Nine motor coils have to be joined, three in series for each phase and the phases in star, at the end of the winding. Angles run anticlockwise from the horizontal, seen from the shaft end; radii are from the motor's axis.

- Coil ends: 18, each of 0.28 mm wire doubled and tinned, 0.56 mm across before the tin, at 12.6 mm radius, 10 degrees to each side of every tooth. The teeth stand every 40 degrees from 0.
- Phase leads: three of 0.34 mm², at 14.3 mm radius and 230, 270 and 310 degrees.
- A temperature sensor with a 1.2 mm stem passes through at 14 mm radius and 20 degrees, well away from the leads.
- It rests on an insulating rim, 30.8 mm inside and 32.6 mm outside.
- Housing bore: 35 mm. Resin is poured round a 19.6 mm mandrel and must cover every edge.
- 1.48 A, 5.9 A at peak, 320 V; about 150 °C.
- 3,000 a year.

Splicing 18 wire ends by hand is slow and easy to get wrong. A printed board makes every joint a soldered hole in a fixed place. Glass-epoxy FR4 suits it, since it also bonds to the resin; at 150 °C it has to be a grade with a high glass transition.

The board is a ring 1 mm thick. Its outside of 34 mm covers the rim that carries it and leaves 0.5 mm to the housing for resin. Its bore of 20.2 mm leaves 0.3 mm round the mandrel, so the inner edge is covered too.

The coil ends go through 0.8 mm holes, which leave 0.12 mm round each doubled wire, less its tin. Holes of 0.6 mm would leave only 0.02 mm, less the tin, which is too tight for threading all 18 at once. The phase leads get 0.9 mm holes, each on the same radius line as the coil end beside it, with 0.85 mm of board between the two holes. The sensor passes a 1.4 mm hole, 16 mm from the nearest phase lead.

The model, in OpenSCAD:

```openscad
// Connection board. A passive ring that joins the coils in series and in star, and takes the three phase leads. Its copper is not drawn.

$fn = 192;

slots = 9;
first_tooth = 240;
tail_r = 12.6;
tail_angle = 10;
board_d = 34;
board_bore = 20.2;
board_t = 1;
tail_hole_d = 0.8;
lead_hole_d = 0.9;
lead_r = 14.3;
tooth_angles = [for (k = [0 : slots - 1]) first_tooth + k * 360 / slots];
slot_angles = [for (a = tooth_angles) a + 180 / slots];
lead_angles = [for (k = [0 : 2]) tooth_angles[k] - tail_angle];
ptc_r = 14;
ptc_angle = slot_angles[3];
ptc_hole_d = 1.4;

module polar(r, angle) {
    rotate(angle) translate([r, 0]) children();
}

module board() {
    linear_extrude(board_t)
        difference() {
            circle(d = board_d);
            circle(d = board_bore);

            for (a = tooth_angles, side = [-1, 1])
                polar(tail_r, a + side * tail_angle) circle(d = tail_hole_d);

            for (a = lead_angles)
                polar(lead_r, a) circle(d = lead_hole_d);

            polar(ptc_r, ptc_angle) circle(d = ptc_hole_d);
        }
}

board();
```
